A wall printer's ladder-shaped mast comes apart for the van, and this is the room-side upright of its upper half. It stands on a lower upright of 30 x 60 T-slot profile, from whose end a round and a diamond pin, both 8 mm and 30 mm apart, rise by 16 mm; across the joint, steel bars in the two outer slots and a cover plate clamp both halves with M5 screws 30 mm apart, 12 and 36 mm above the joint. Two 60 mm high rungs, each with M5 threads 40 mm apart, meet its inner face with their middles 470 and 980 mm above the joint, and the lift belt's pull on the top rung loads it with about 90 N lengthwise; 200 a year.

Since the clamping bars have to slide across the joint, the slots above and below must line up, so I use the same 30 x 60 profile for this half. At 90 N strength doesn't matter; the section is set by the joint.

The profile's two cores already lie 30 mm apart. I ream them to 8.03 mm, 17 mm deep, so the pins enter freely with 1 mm to spare at the bottom. The holes are reamed in a jig to a position of 0.05 mm, because an error there sets the upper half off the line of the lower one. The diamond pin takes up what scatter is left in their distance.

The rungs' screws pass through 5.5 mm holes at 450, 490, 960 and 1,000 mm, on the middle line of the wide face. There, between the slots, is a flat land nearly 22 mm wide for their washers. The upright is sawn to 1,045 mm.

The model, in build123d:

```python
"""Upper room upright."""

import math
from functools import cache
from build123d import *

X, Y, Z = Vector(1, 0, 0), Vector(0, 1, 0), Vector(0, 0, 1)


def grid(xs, ys, zs):
    """Every point with one of these x, y and z."""
    xs, ys, zs = (v if isinstance(v, (tuple, list)) else (v,) for v in (xs, ys, zs))
    return [Vector(x, y, z) for x in xs for y in ys for z in zs]


def pair(middle, pitch):
    return (middle - pitch / 2, middle + pitch / 2)


def row(first, pitch, count):
    return [first + pitch * k for k in range(count)]


def moved(points, by):
    return [Vector(p) + by for p in points]


CLEAR = {3: 3.4, 4: 4.5, 5: 5.5, 6: 6.6, 8: 9}
DOWEL_TIGHT, DOWEL_FREE = -0.02, 0.03  # reamed holes for ISO 2338 pins, on the diameter
SLOT = {30: (8.2, 2.2, 16.5, 9, 9, 6.8, 2), 20: (6.2, 1.8, 11, 6, 5.8, 4.2, 1.5)}
VOID = {30: [(9, 4.65), (4.75, 8.9), (4.75, 12.8)], 20: [(6, 2.9), (2.8, 6.1), (2.8, 8.2)]}  # a quarter of the hollow between two cells
BAR, WIDE, FLAT = 30, 60, 20
BAR_CORES = pair(0, WIDE - BAR)
CORE_THREAD = {5: 18, 8: 24}  # depth, by diameter
DECK_T = 8
FRAME_Z = 123
DECK_TOP = FRAME_Z + BAR / 2 + DECK_T
FOOT_T = 10
MAST_Z = DECK_TOP + FOOT_T
LOWER_L, UPPER_L = 1440, (1045, 1010)
JOINT_Z = MAST_Z + LOWER_L
MAST_DOWEL = (8, 32)  # a round pin and a diamond pin in the cores of each upright locate the halves
MAST_DOWEL_DEPTH = MAST_DOWEL[1] / 2 + 1
MAST_TOP = JOINT_Z + UPPER_L[1]
RUNG_Z = (410, 1256, 2066, MAST_TOP - WIDE / 2)
CUT, STANDING = Mode.SUBTRACT, (Align.CENTER, Align.CENTER, Align.MIN)


def plane(at=(0, 0, 0), way=Z, across=None):
    """A work plane that faces along way, with its x along across."""
    return Plane(origin=at, x_dir=across if across is not None else Y if abs(way.X) > 0.5 else X, z_dir=way)


def spots(points, way=Z, across=None):
    return [plane(p, way, across).location for p in points]


def rods(points, way, d, length, mode=Mode.ADD):
    with Locations(*spots(points, way)):
        Cylinder(d / 2, length, align=STANDING, mode=mode)


def holes(points, way, d, depth):
    rods(points, way, d, depth, CUT)


def blind(points, way, d, depth):
    """Holes that end in the drill's point."""
    holes(points, way, d, depth)
    with Locations(*spots(moved(points, way * depth), way)):
        Cone(d / 2, 0, d / 2 / math.tan(math.radians(59)), align=STANDING, mode=CUT)


def reamed(points, way, d, depth):
    """Blind dowel holes with a lead-in of 0.4, drilled 1.5 deeper."""
    holes(points, way, d, depth)
    blind(points, way, round(d) - 0.1, depth + 1.5)
    with Locations(*spots(points, way)):
        Cone(round(d) / 2 + 0.4, round(d) / 2 - 0.1, 0.5, align=STANDING, mode=CUT)


@cache
def profile(width, series, vee=0):
    """The section of a stock T-slot or V-slot extrusion."""
    mouth, lip, cavity, depth, floor, core, radius = SLOT[series]
    cores = row((series - width) / 2, series, width // series)
    entry = [(mouth / 2 + vee + 1, -1), (mouth / 2, vee)] if vee else [(mouth / 2, -1)]
    half = [*entry, (mouth / 2, lip), (cavity / 2, lip), (cavity / 2, depth - (cavity - floor) / 2), (floor / 2, depth)]
    faces = [Location((x, -s * series / 2), 90 - 90 * s) for x in cores for s in (1, -1)] + [Location((s * width / 2, 0), 90 * s) for s in (1, -1)]
    void = [(u, -v) for u, v in VOID[series][::-1]] + VOID[series]
    with BuildSketch() as section:
        RectangleRounded(width, series, radius)
        with Locations(*faces):
            Polygon(*half, *((-u, v) for u, v in half[::-1]), align=None, mode=CUT)
        with Locations(*((x, 0) for x in cores)):
            Circle(core / 2, mode=CUT)
        if series == BAR:
            with GridLocations(width - 6.8, series - 6.8, 2, 2):
                Circle(1.8, mode=CUT)
        for x in cores[1:]:
            with Locations((x - series / 2, 0)):
                Polygon(*void, *((-u, -v) for u, v in void), align=None, mode=CUT)
    return section.sketch


def rung_holes(heights, foot):
    return [p for z in heights for p in grid(0, -BAR / 2, pair(z - foot, WIDE - FLAT))]


UPPER_RUNG_HOLES = rung_holes(RUNG_Z[2:], JOINT_Z)


def upright(length, rungs=(), tapped_end=None, pinned_end=None):
    with BuildPart() as piece:
        extrude(profile(WIDE, BAR), length)
        if rungs:
            holes(rungs, Y, CLEAR[5], BAR)
        if tapped_end is not None:
            holes(grid(BAR_CORES, 0, tapped_end), -Z if tapped_end else Z, 8, CORE_THREAD[8])
        if pinned_end is not None:  # the dowels are tight in the lower half
            way, allowance = (-Z, DOWEL_TIGHT) if pinned_end else (Z, DOWEL_FREE)
            reamed(grid(BAR_CORES, 0, pinned_end), way, MAST_DOWEL[0] + allowance, MAST_DOWEL_DEPTH)
    return piece.part


@cache
def make_upper_room_upright():
    return upright(UPPER_L[0], UPPER_RUNG_HOLES, pinned_end=0)


result = make_upper_room_upright()
```
